The turning half of a flat hollow motor needs a body that joins its magnets to the payload, leaves a 25 mm cable passage and runs in two bearings of 35 mm bore, under 2.9 N m of torque and 1 N m of tilt. Heights count from the bracket's face: bearings at 4 to 9 and 13.5 to 18.5 mm, the second in a fixed neck 48 mm across that ends at 18.5; a 35 x 1.5 mm circlip from 1.3 mm, which preloads the near inner ring with 36 N through a 0.5 mm shim and a wave washer 0.7 mm high; coil ends up to 18.6 mm, between radii 32.3 and 39 mm; a steel ring of 84.1 mm bore and 87 mm outside from 6 to 18.5 mm; and inside it 42 magnets, 5 mm wide and 1.7 mm thick, from 8 to 16 mm, round an 80 mm stator. The payload takes four M3 on a 55 mm circle, no more than 25 mm up; 1,500 a year, on a lathe without a face-grooving tool.

Shaft and cap are one piece of 6061-T6, so that journal and ring seat can be finished in one chucking. The cup between them is milled, as the lathe cannot face-groove it.

- The shaft is 34.98 mm outside, so the inner rings slide on, and 30 mm inside. A 37.4 mm collar stops the far inner ring without touching the outer one.
- The circlip's groove leaves 1 mm of shaft beyond it, and the shaft ends 0.3 mm clear of the bracket.
- The cup's floor lies at 19.3 mm, 0.7 mm over the coils. The disc is 1.4 mm thick near the rim and 3 mm under the raised 63 mm face. A ring inside makes it 4.5 mm at the M3 holes.
- An 84.13 mm spigot takes the steel ring with a light press.
- Below it, a comb with 42 gaps of 5.1 mm spaces the magnets over half their length, and clears the stator by 0.7 mm.

The model, in build123d:

```python
"""Rotor cap."""

import math
from build123d import *

OUTER_D = 87
LENGTH = 22.3  # to the output face
RIM_CHAMFER = 0.7
LEAD_IN = 0.3
EDGE_BREAK = 0.2
BEARING_BORE = 35
BEARING_W = 5
NEAR_BEARING_Z = 4
FAR_BEARING_Z = 13.5
STATOR_D = 80
STACK_Z = 8
NECK_Z = FAR_BEARING_Z + BEARING_W
HOLES, HOLE_ANGLE = 4, 45
INNER_SINK = 3.5
POLES = 42
AIR_GAP, BOND_LINE = 0.3, 0.05  # before and behind the magnets
MAGNET_T, MAGNET_W, MAGNET_L = 1.7, 5, 8
MAGNET_R = STATOR_D / 2 + AIR_GAP
RING_Z, RING_W = 6, 12.5
RING_BORE = 2 * (MAGNET_R + MAGNET_T + BOND_LINE)
THROUGH_BORE, BORE_CHAMFER = 30, 0.5
SHAFT_D = BEARING_BORE - 0.02  # about g6: the 6707's inner rings slide up to their preload, and are bonded there
UNDERCUT_W, UNDERCUT_DEPTH = 1, 0.1  # at the collar
SHAFT_Z = 0.3  # the shaft ends clear of the user's bracket
COLLAR_D = 37.4  # bears on the far bearing's inner ring
CAP_RIM_Z = RING_Z + RING_W
CAP_FLOOR_Z = 19.3
CAP_BACK_Z = 20.7  # the rim's chamfer ends here
SPIGOT_D = RING_BORE + 0.03  # a light press, since it tightens by 0.06 at 80 C; the bond holds it in the cold
SPIGOT_BORE = 81.4
MAGNET_SEAT_Z = STACK_Z + MAGNET_L
SPACER_H, MAGNET_PLAY = MAGNET_L / 2, 0.1  # a comb on the spigot guides and spaces the magnets
SPACER_Z = MAGNET_SEAT_Z - SPACER_H
SPACER_D = RING_BORE - 0.2  # the comb leads the ring onto the spigot
FLANGE_D = 63  # raised output face
LOAD_CIRCLE, LOAD_THREAD = 55, 3  # M3, ISO 261
PAD_RING_W, PAD_RING_Z = 6, 17.8  # thickens the cap for the load holes; screws enter 5.5 at most
WAVE_H = 0.7
WAVE_Z = NEAR_BEARING_Z - WAVE_H
WASHER_T = 0.5
WASHER_Z = WAVE_Z - WASHER_T
GROOVE_D, GROOVE_W = 33, 1.6  # DIN 471
CLIP_T = 1.5
CLIP_Z = WASHER_Z - CLIP_T  # it bears on the groove's outer flank, which leaves 1 mm of shaft where DIN 471 asks for 3


def corners(sketch, *points):
    return [v for v in sketch.vertices() if any(math.dist((v.X, v.Y), p) < 1e-4 for p in points)]


def magnet_seat():
    """One gap of the comb, along x, with a lead-in on both flanks."""
    half = (MAGNET_W + MAGNET_PLAY) / 2
    side = [(half, MAGNET_SEAT_Z), (half, SPACER_Z + LEAD_IN), (half + LEAD_IN, SPACER_Z)]
    with BuildPart(mode=Mode.PRIVATE) as seat:
        with BuildSketch(Plane.YZ.offset(MAGNET_R + MAGNET_T / 2)):
            Polygon(*side[::-1], *[(-y, z) for y, z in side], align=None)
        extrude(amount=MAGNET_T, both=True)
    return seat.part


outer, shaft, bore, spigot, comb = OUTER_D / 2, SHAFT_D / 2, THROUGH_BORE / 2, SPIGOT_D / 2, SPACER_D / 2
undercut, undercut_z = shaft - UNDERCUT_DEPTH, NECK_Z - UNDERCUT_W
seat = magnet_seat()
with BuildPart() as cap:
    with BuildSketch(Plane.XZ) as section:
        Polygon((bore, SHAFT_Z), (shaft, SHAFT_Z), (shaft, undercut_z), (undercut, undercut_z + 2 * UNDERCUT_DEPTH),
                (undercut, NECK_Z), (COLLAR_D / 2, NECK_Z), (COLLAR_D / 2, CAP_FLOOR_Z),
                (SPIGOT_BORE / 2, CAP_FLOOR_Z), (SPIGOT_BORE / 2, SPACER_Z), (comb, SPACER_Z), (comb, MAGNET_SEAT_Z),
                (spigot, MAGNET_SEAT_Z + spigot - comb), (spigot, CAP_RIM_Z), (outer, CAP_RIM_Z), (outer, CAP_BACK_Z),
                (FLANGE_D / 2, CAP_BACK_Z), (FLANGE_D / 2, LENGTH), (bore, LENGTH), align=None)
        chamfer(corners(section, (outer, CAP_BACK_Z)), RIM_CHAMFER)
        chamfer(corners(section, (bore, LENGTH), (FLANGE_D / 2, LENGTH)), BORE_CHAMFER)
        chamfer(corners(section, (shaft, SHAFT_Z), (comb, SPACER_Z)), LEAD_IN)
        chamfer(corners(section, (bore, SHAFT_Z)), EDGE_BREAK)
        with Locations((GROOVE_D / 2, CLIP_Z)):  # circlip groove, DIN 471
            Rectangle(shaft - GROOVE_D / 2, GROOVE_W, align=Align.MIN, mode=Mode.SUBTRACT)
        with Locations((LOAD_CIRCLE / 2, PAD_RING_Z)):
            Rectangle(PAD_RING_W, CAP_FLOOR_Z - PAD_RING_Z, align=(Align.CENTER, Align.MIN))
    revolve(axis=Axis.Z)
    with PolarLocations(0, POLES):
        add(seat, mode=Mode.SUBTRACT)
    with Locations((0, 0, LENGTH)):  # load holes
        with PolarLocations(LOAD_CIRCLE / 2, HOLES, HOLE_ANGLE):
            CounterSinkHole(LOAD_THREAD / 2, INNER_SINK / 2, LENGTH - PAD_RING_Z, 90)

result = cap.part
```
